One end of a worm's housing takes a gearbox; this part shuts the other and holds the worm's bearing in place. The housing's face has an 80 mm bore with an O-ring in its mouth, and four M6 threads on a 100 mm circle at 45°. A taper bearing's outer ring, 62 mm across, ends 4 mm inside the face. Between ring and cap lies a shim, 50 by 62 by 0.5 mm, picked to set the bearings' play. The bearing's cage and inner ring turn and must stay free. At peak swing torque the worm pushes outward with 20 kN. An arm sweeps past 49 mm above the worm's axis. The place is outdoors and muddy. With four in a robot, 160 are needed a year.

All 20 kN go from the bearing's outer ring through this cap into four M6 screws, 5 kN each. A corner bends about the spigot's edge, 10 mm inside its screw: 5 kN × 10 mm on a section 47 by 8 mm gives 100 MPa. That suits 6061-T6, so the flange is 8 mm thick, and a cast or pressed cap would gain nothing at this number. It is milled from plate in two set-ups.

The flange is 90 mm square, so it stays 4 mm under the sweeping arm. A spigot of 79.94 mm, 4 mm high, centres it, and the flange's inner face closes on the O-ring. In the spigot's end a recess of 62.2 by 0.5 mm keeps the shim in place during assembly. A second one, 54 mm across and 3.5 mm deeper, keeps the turning inner ring and cage free, and leaves 8 mm of metal behind it. Bearing tables ask for 4 mm of depth beside the outer ring and 54 mm across for this bearing, a 32007; a recess 52 mm across and only 1.5 mm deeper than the first would leave 2 mm of depth, and the cage might rub. A shim of 50 mm bore would stand in the cage's way too, so the shim's designer is asked to open it to 54 mm. DIN 988 has no ring of 54 by 62 mm, so the shim is then cut from shim sheet. The thinner middle still holds: two screws' 10 kN at 35 mm, less the bearing's 10 kN at 18 mm, bend it with 170 N m, which on 90 by 8 mm gives 177 MPa, and 6061-T6 yields at 240 MPa. The shim's seat and the flange's inner face are cut in one set-up, so the shim seats squarely.

CAD program (OpenSCAD, mm):

```openscad
// Worm cap.

$fn = 192;

GEARBOX_FLANGE = 90;
GEARBOX_PILOT = 80;
GEARBOX_PCD = 100;
PILOT_H = 4;
FIT = 0.06;
WORM_BEARING = [35, 62, 18];
WORM_CAP_T = 8;
CLEAR_6 = 6.6;
WORM_SHIM = [54, WORM_BEARING[1], 0.5];  // cut from shim sheet, with a bore that clears the cage; its thickness is picked to set the play of the taper bearings
CAGE_ROOM = 3.5;
CORNER = 8;
PILOT_CHAMFER = 0.5;
eps = 0.01;

module worm_cap_outline() {
    offset(r = CORNER)
        square(GEARBOX_FLANGE - 2 * CORNER, center = true);
}

module pilot() {
    r = (GEARBOX_PILOT - FIT) / 2;
    rotate_extrude()
        polygon([
            [0, -PILOT_H],
            [r - PILOT_CHAMFER, -PILOT_H],
            [r, -PILOT_H + PILOT_CHAMFER],
            [r, 1],
            [0, 1]
        ]);
}

module worm_cap_holes() {
    translate([0, 0, -PILOT_H - eps])
        cylinder(d = WORM_SHIM[1] + 0.2, h = WORM_SHIM[2] + eps);

    // the second recess is the room of the bearing's cage
    translate([0, 0, -PILOT_H - eps])
        cylinder(d = WORM_SHIM[0], h = WORM_SHIM[2] + CAGE_ROOM + eps);

    for (a = [45 : 90 : 315])
        rotate([0, 0, a])
            translate([GEARBOX_PCD / 2, 0, -eps])
                cylinder(d = CLEAR_6, h = WORM_CAP_T + 2 * eps);
}

difference() {
    union() {
        linear_extrude(WORM_CAP_T)
            worm_cap_outline();
        pilot();
    }
    worm_cap_holes();
}
```
